Three servo motors stick out of the back of a robot's elbow. Enclose them to IP54, in a cell full of welding spatter, so that a fitter can still uncover them in a minute.

Datum: the elbow axis in the arm's middle plane; x forward, y left, z up. The housing's back face is flat at x = −20, from y −72 to 85 and from z 76 to 220. Its opening spans y −66 to 76 and z 79 to 201. The motors end at x = −78. Four M5 standoffs end at x = −80, at y = ±53 and z = 90 and 187. The wire feeder stands above; its motor, from y 2 to 129, hangs down to z = 189 at x = −122.

A self-adhesive gasket, 0.8 thick when pressed, lies on the face. One cable leaves backward at y = −34, z = 168, through a rubber bushing for a 16 mm hole in a 3 mm wall. 2,000 a year.

This is a box with a sloping roof, 155 × 129.5 and 62 deep, open to the front. I mould it in flame-retardant PC-ABS; at this volume and depth a folded and welded sheet box would cost more work and have seams to seal.

The standoffs set the depth. The floor rests on them at x = −80, 2 mm behind the motors, and the rim ends at x = −20.8, just where the gasket is squeezed to 0.8. Screwing down hard therefore can't crush the gasket or bow the rim. Four 5.5 mm holes in the floor take the M5 screws, so the rim needs no screw flange and fits the narrow land round the opening.

Walls are 3 mm, which also suits the bushing in its 16 mm hole; only the roof thickens, to 3.4 at the floor. The sides draw in by 1.2 toward the floor for release from the mould. The corners have a radius of 14, and the outer floor edge one of 5, which leaves the upper screws' heads a flat seat under the lowered roof.

The roof falls by 9 toward the floor, from z = 206 to 197, so that the cover tilts out under the feeder's motor. It must move back 59 mm to clear the standoffs. With a level roof it would meet the motor after about 12, and tilting it out underneath would leave only a millimetre or two. With the slope, the fitter unplugs the cable, takes out the four screws, draws the cover back and tips its floor end down. The axis of the screw at y = 53, z = 187 lies only 2 mm below the motor's lowest point, which leaves no room for a straight driver; a ball-ended key, held 15° downward, passes 11 mm below that point.

The tightest place comes 28 mm back, with the cover 3.6 lower and tipped by 9.5° about the ends of the upper standoffs. There the centre of the floor edge's rounding is 44.7 from the centre of the motor's gearbox, whose radius is 37: 44.7 − 37 − 5 leaves 2.7 mm. The standoffs have at least as much. With the cover screwed down, the roof's inside still lies 2.4 mm above the corners of the upper standoffs, which are 8 mm hexagons.

CAD program (CadQuery, mm):

```python
"""Elbow rear cover."""

import cadquery as cq

ELBOW_RISE = 130
CLEAR = {3: 3.4, 4: 4.5, 5: 5.5, 6: 6.6, 8: 9, 10: 11, 16: 18}
COVER_WALL = 3
GASKET_SEATED = 0.8
STANDOFF_L = 110
ELBOW_BACK = -20
REAR_COVER_Y, REAR_COVER_Z = (-72, 83), (76.5, 206)
REAR_COVER_FALL = 7.8  # the roof falls so far beyond the draft, and the cover tilts out under the feeder's motor
MOTOR_PLATE_X = 30
PLATE_STANDOFFS = [(-53, 57), (53, 57), (-53, -40), (53, -40)]
GROMMET_HOLE, GROMMET = 16, (-34, 168)

FLOOR_X = MOTOR_PLATE_X - STANDOFF_L - COVER_WALL


def outline(x, inset, fall):
    """The cover's rounded section at x."""
    (left, right), (bottom, top) = REAR_COVER_Y, REAR_COVER_Z
    top -= fall
    return (
        cq.Sketch()
        .rect(right - left - 2 * inset, top - bottom - 2 * inset)
        .vertices()
        .fillet(14 - inset)
        .moved(cq.Location(cq.Vector((left + right) / 2, (bottom + top) / 2, x)))
    )


def rear_cover_form(wall=0):
    """A loft from the floor to the rim, with the floor's edge rounded."""
    return (
        cq.Workplane("YZ")
        .placeSketch(
            outline(FLOOR_X + wall, 1.2 + wall, REAR_COVER_FALL),
            outline(ELBOW_BACK - GASKET_SEATED, wall, 0),
        )
        .loft(ruled=True)
        .faces("<X")
        .edges()
        .fillet(5 - wall)
    )


floor = cq.Workplane("YZ", origin=(FLOOR_X, 0, 0))
screw_holes = (
    floor.pushPoints([(y, ELBOW_RISE + z) for y, z in PLATE_STANDOFFS])
    .circle(CLEAR[5] / 2)
    .extrude(COVER_WALL)
)
grommet_hole = (
    cq.Workplane("YZ", origin=(FLOOR_X, 0, 0))
    .center(*GROMMET)
    .circle(GROMMET_HOLE / 2)
    .extrude(COVER_WALL)
)

result = (
    rear_cover_form()
    .cut(rear_cover_form(COVER_WALL))
    .cut(screw_holes)
    .cut(grommet_hole)
)
```
